A wall clock styled as an old metal pocket watch needs its front ring, 30,000 a year, to hold the glass and close the case with no screw in sight. Taking z from the wall and radii from the hands' axis, the 284 × 2 mm glass is pushed forward by soft pads and must stop with its face at z = 60.5, showing at least 250 mm; a dial ring of up to 145.1 mm radius stands behind it. The rear drum ends at z = 39.6 with radii of 169.9 inside and 172 outside, a stem at 12 o'clock leaves 173 mm of radius free up to z = 45, and six 2.9 mm tapping screws come from behind at radius 166, every 60°, through a plate whose front is at z = 32, reaching z = 39.7. Nothing may stand further than 75 mm from the wall.

ABS, injection moulded and painted, gives the look of metal at low weight, and the screw bosses come with the moulding. The wall is about 2.3 mm.

The opening has a radius of 138 mm, so the lip covers 4 mm of the glass's edge and 276 mm stays clear. From there the profile runs through a small bead, a rounded bezel topping out at z = 67.5, a waist and a shoulder of 172.5 mm radius, 0.5 mm inside the stem's limit.

The shoulder hides six 6.5 mm bosses, which reach back to z = 32 and clamp the plate. Their pilot holes end at z = 40.4, beyond the screw tips. A lip of 169 mm radius enters the drum by 2.1 mm with 0.9 mm to spare and covers the joint.

The part in OpenSCAD (millimetres):

```openscad
// Front case.

$fn = 96;

WALL = 2.3;
DRAFT = 0.75;
PILOT_D = 2.3;
BOSS_D = 6.5;
DRUM_R = 172;
CASE_SCREWS = [for (angle = [0:60:300]) polar(166, angle)];
SHOULDER_R = 172.5;
SHOULDER_BACK = 40;
SHOULDER_FRONT = 43;
WAIST_R = 160;
BEZEL_R = 157.5;
BEZEL_IN = 142;
BEZEL_TOP = 67.5;
OPENING_R = 138;
GLASS_T = 2;
GLASS_BACK = 58.5;
GLASS_FRONT = GLASS_BACK + GLASS_T;
PLATE_FRONT = 32;

ARC_STEPS = 16;
eps = 0.01;

lip = DRUM_R - WALL - 0.7;
under = SHOULDER_FRONT - WALL - 0.3;
root = SHOULDER_FRONT - 0.6;
brim = [SHOULDER_R - 0.9, SHOULDER_BACK + 2.2];

function polar(r, angle) = [r * cos(angle), r * sin(angle)];

function lean(height) = abs(height) * tan(DRAFT);

// Points of an arc from a to c, without a itself; a positive sweep is counterclockwise.
function arc(a, c, sweep) =
    let (
        chord = c - a,
        centre = (a + c) / 2 + [-chord.y, chord.x] / (2 * tan(sweep / 2)),
        v = a - centre
    )
    [for (i = [1:ARC_STEPS])
        let (t = sweep * i / ARC_STEPS)
        centre + [v.x * cos(t) - v.y * sin(t), v.x * sin(t) + v.y * cos(t)]];

// Arc from a through b to c.
function arc_through(a, b, c) =
    arc(a, c, 2 * atan2(cross(b - a, c - b), (b - a) * (c - b)));

// Clockwise arc of radius r from a to c.
function arc_radius(a, c, r) = arc(a, c, -2 * asin(norm(c - a) / (2 * r)));

// A round boss or core, d across at its root, drafted toward its tip.
module post(d, root, tip) {
    translate([0, 0, root])
        rotate([tip < root ? 180 : 0, 0, 0])
            cylinder(h = abs(tip - root), r1 = d / 2, r2 = d / 2 - lean(tip - root));
}

module case() {
    rotate_extrude($fn = 360)
        polygon(concat(
            [
                [OPENING_R, GLASS_FRONT],
                [OPENING_R + 0.1, GLASS_FRONT + 1.2],
            ],
            // bead
            arc_through(
                [OPENING_R + 0.1, GLASS_FRONT + 1.2],
                [OPENING_R + 1.6, GLASS_FRONT + 2.5],
                [BEZEL_IN - 1, GLASS_FRONT + 2]
            ),
            // groove
            [
                [BEZEL_IN - 0.3, GLASS_FRONT + 2],
                [BEZEL_IN, BEZEL_TOP - 2.3],
            ],
            // bezel
            arc_through(
                [BEZEL_IN, BEZEL_TOP - 2.3],
                [BEZEL_IN + 7, BEZEL_TOP],
                [BEZEL_R, BEZEL_TOP - 4]
            ),
            // waist
            [
                [WAIST_R - 0.5, root],
                [WAIST_R + 0.5, root],
            ],
            // shoulder
            arc_through([WAIST_R + 0.5, root], [WAIST_R + 6, SHOULDER_FRONT], brim),
            // brim
            arc_radius(brim, [SHOULDER_R - 0.05, SHOULDER_BACK + 1.2], 1.2),
            // inside
            [
                [SHOULDER_R, SHOULDER_BACK],
                [lip, SHOULDER_BACK],
                [lip - 0.1, SHOULDER_BACK - 2.5],  // locating lip
                [lip - 1.4, SHOULDER_BACK - 2.5],
                [lip - 1.5, under],
                [WAIST_R - 1.5, under],
                [WAIST_R - 2.9, root],
                [BEZEL_R - WALL, BEZEL_TOP - 5],
            ],
            // vault
            arc_through(
                [BEZEL_R - WALL, BEZEL_TOP - 5],
                [BEZEL_IN + 7, BEZEL_TOP - WALL],
                [BEZEL_IN + WALL, BEZEL_TOP - 3.6]
            ),
            [[BEZEL_IN + 2, GLASS_FRONT]]
        ));
}

module screws() {
    for (p = CASE_SCREWS)
        translate(p) children();
}

difference() {
    union() {
        case();
        // bosses
        screws() post(BOSS_D, under + 0.5, PLATE_FRONT);
    }
    // pilots
    screws() post(PILOT_D + 0.1, PLATE_FRONT - eps, under);
}
```
